The front wheels of an underwater crawler roll on a hollow pin. On the pin's tail sits one part that limits the roll and keeps the pin from pulling out. Datum: the pin's axis.

- Pin tail: 40 across, bore 22, four M5 threads on a 31 circle.
- Bush flange just behind it: 54 outside, fixed, 0.5 mm away.
- Two fixed rubber sleeves, 16 across, at radius 42, each 57.4° from upright. Roll must end at 35° each way.
- The sleeves overlap this part's plane by 8.5 mm from the pin's end face.
- Moment at the stop: up to 138 N·m.
- Pull along the pin: 3,000 N, from a fall into a safety line.
- Sea water, with sliding contact on the plastic flange.
- Five a year.

One flat piece does both jobs: a disc that retains the pin and a tongue that meets the sleeves. The disc is 54 across like the bush flange, so a 3,000 N pull spreads over about 900 mm² at 3.3 MPa.

The tongue is 16 wide. With 16 mm sleeves at radius 42 that gives asin(16/42) = 22.4° between centres at contact, and 57.4 − 22.4 = 35°. It reaches to 52, past the contact at 39.

There the stop pushes with 138 / 0.039 = 3.5 kN. Where the tongue leaves the disc, 13 mm further in, an 8 × 16 section sees about 136 MPa. 316 yields at about 205 MPa, so it holds 1.5 times over. Aluminium 6061-T6, at about 275 MPa, would hold too, but the disc rubs on the bush flange in sea water, which wears anodising through, and the pin is stainless. So I take 316. Eight millimetres is also what the sleeves overlap.

Screws alone don't carry the stop's moment safely into the pin. Four M5 screws, tightened to about 6 kN each, grip with 4 × 6 × 0.15 = 3.6 kN at a radius of 15.5 mm, which is 56 N·m of the 138. Beyond that the arm would slip by up to 0.9° in its 5.5 holes and knock on the same screws that keep the pin in. So four dowels 5 × 16 of duplex stainless steel sit on the 31 circle, midway between the screws. They are pressed into holes reamed through the arm and 8 mm into the pin with the two screwed together. I ask the pin's designer for the pin's share of these holes, which leaves about 2 mm of wall both to its bore and to its outside. Each dowel then takes at most 3.1 kN, about 160 MPa in shear, even without the screws' grip. Duplex yields at about 450 MPa, which is 0.58 × 450 = 260 MPa in shear, so it holds 1.6 times over. Soft 316 would give way at 0.58 × 205 = 120 MPa.

It is laser cut, and the four 5.5 holes are drilled in a jig. The dowel holes are reamed on the pin, and arm and pin are marked as a pair. A 16 mm hole in the middle keeps the pin's bore open.

The part in build123d (millimetres):

```python
"""Stop arm."""

from types import SimpleNamespace as Sizes
from build123d import *

CLEAR = {3: 3.4, 4: 4.5, 5: 5.5, 6: 6.6, 8: 9, 10: 11}
BUSH_FLANGE_D = 54
PIN_BORE = 22
PIN_TAIL_PCD = 31
DOWEL = Sizes(d=5, long=16)  # duplex stainless steel; the holes are reamed together with the pin's
STOP = Sizes(thick=8, wide=16, long=52, peg_r=42, sleeve_d=16, sleeve_long=12)

with BuildPart() as arm:
    with BuildSketch():
        Circle(BUSH_FLANGE_D / 2)
        with Locations((0, STOP.long / 2)):
            RectangleRounded(STOP.wide, STOP.long, 4)
        Circle(PIN_BORE / 2 - 3, mode=Mode.SUBTRACT)
        with PolarLocations(PIN_TAIL_PCD / 2, 4):
            Circle(CLEAR[5] / 2, mode=Mode.SUBTRACT)
        with PolarLocations(PIN_TAIL_PCD / 2, 4, 45):  # dowels, midway between the screws
            Circle(DOWEL.d / 2, mode=Mode.SUBTRACT)
    extrude(amount=STOP.thick)

result = arm.part
```
